- The earthed stop against which a plug-in electricity meter is pushed home, with up to 445 N.
- Datum: centre of the top of a steel bridge, which is welded into the cabinet and powder coated with it; z is toward the meter. The bridge's flat reaches x = ±65 and y = ±38.
- Meter: round base, 176.5 mm in diameter, centred on the datum. It must stop at z = 77.5.
- Two insulating blocks, centred at x = ±36.5, stand over the bridge with their undersides at z = 1.5. Each has two 4.8 mm screws, at y = ±17, which go down into the bridge.
- Live straps reach out to x = ±57.5 below y = -52. Earthed metal keeps 9.5 mm or more from them through air.
- Inside a rainproof outdoor cabinet.
- 8,000 a year.

The meter needs a stop on either side of its live jaws. One U of 1.5 mm galvanised steel gives both: a floor under the insulating blocks and two upright wings whose edges end at z = 77.5. It is cut in a die and folded on a brake. It is left unpainted, to be earthed through the bridge. The bridge's powder coat would part the two, and the screws are no sure earth: they bear on the insulating blocks and pass through this part's holes with play. So the bridge's designer is asked to have its top masked before the cabinet is coated, along its whole length in x and over both bends, 60 mm wide about the centre. The floor then lies on bare zinc, with 2 mm to spare on either side.

The floor is 56 mm wide, with four 5.5 mm holes, so the blocks' own screws clamp it.

The wings stand at x = ±79, well outside the live parts. Each top edge is 92 mm long, which keeps the meter from rocking. The ends are turned in by 9 mm, to 84 mm from the centre and so under the base's 88 mm radius. Straight wings of that length would end at 91 mm and miss it.

A centred push puts 222 N on each wing, 14 mm beyond the bridge's flat. The floor there sees 222 x 14 / (56 x 1.5² / 6) = 148 MPa, under a usual yield of about 250. An off-centre push is to be tested.

CAD program (FreeCAD, mm):

```python
"""Meter rest. The meter's base stops on the edges of its two wings."""

import FreeCAD as App
import Part
from FreeCAD import Vector

SHEET = 1.5
BEND = 2
HALF = SHEET / 2
CLEAR = 5.5
SOCKET_BRIDGE_H = 70.5
REST_X, REST_W, REST_EAR, REST_H = 79, 56, (9, 46), 148
JAW_X = 36.5
BLOCK_SCREW_Y = 17
BLOCK_SCREWS = [(x, y) for x in (-JAW_X, JAW_X) for y in (-BLOCK_SCREW_Y, BLOCK_SCREW_Y)]


def rounded(points, r, normal, shift):
    """The edges of a polyline whose corners are arcs of radius r, shifted sideways in its plane."""
    start = points[0] + normal.cross((points[1] - points[0]).normalize()) * shift
    edges = []
    for before, corner, after in zip(points, points[1:], points[2:]):
        a, b = (corner - before).normalize(), (after - corner).normalize()
        setback = r * (a - b).Length / (a + b).Length
        centre = corner + (b - a).normalize() * (2 * r / (a + b).Length)
        first = corner - a * setback + normal.cross(a) * shift
        last = corner + b * setback + normal.cross(b) * shift
        middle = centre + (a - b).normalize() * (first - centre).Length
        edges.append(Part.LineSegment(start, first).toShape())
        edges.append(Part.Arc(first, middle, last).toShape())
        start = last
    end = points[-1] + normal.cross((points[-1] - points[-2]).normalize()) * shift
    edges.append(Part.LineSegment(start, end).toShape())
    return edges


def fold(points, normal, length, t=SHEET, r=BEND):
    """Bent sheet through the corners of its centre line."""
    left = rounded(points, r + t / 2, normal, t / 2)
    right = rounded(points, r + t / 2, normal, -t / 2)
    first, last = [
        Part.LineSegment(left[i].Vertexes[i].Point, right[i].Vertexes[i].Point).toShape()
        for i in (0, -1)
    ]
    section = Part.Wire(left + [last] + right[::-1] + [first])
    return Part.Face(section).extrude(normal * length)


def both(points):
    """The right half of a symmetric line, from the middle outward, with its left half before it."""
    return [(-x, y) for x, y in reversed(points)] + list(points)


rise = REST_H - SOCKET_BRIDGE_H
profile = both([(REST_X, HALF), (REST_X, rise)])
rest = fold([Vector(x, -REST_W / 2, z) for x, z in profile], Vector(0, 1, 0), REST_W)

wing = both([(REST_W / 2 + 2, REST_X), (REST_EAR[1], REST_X - REST_EAR[0])])
wings = [
    fold([Vector(way * x, y, 30) for y, x in wing], Vector(0, 0, 1), rise - 30)
    for way in (-1, 1)
]
rest = rest.multiFuse(wings).removeSplitter()

holes = [Part.makeCylinder(CLEAR / 2, SHEET + 2, Vector(x, y, -1)) for x, y in BLOCK_SCREWS]
rest = rest.cut(Part.makeCompound(holes))

result = rest
Part.show(result)
```
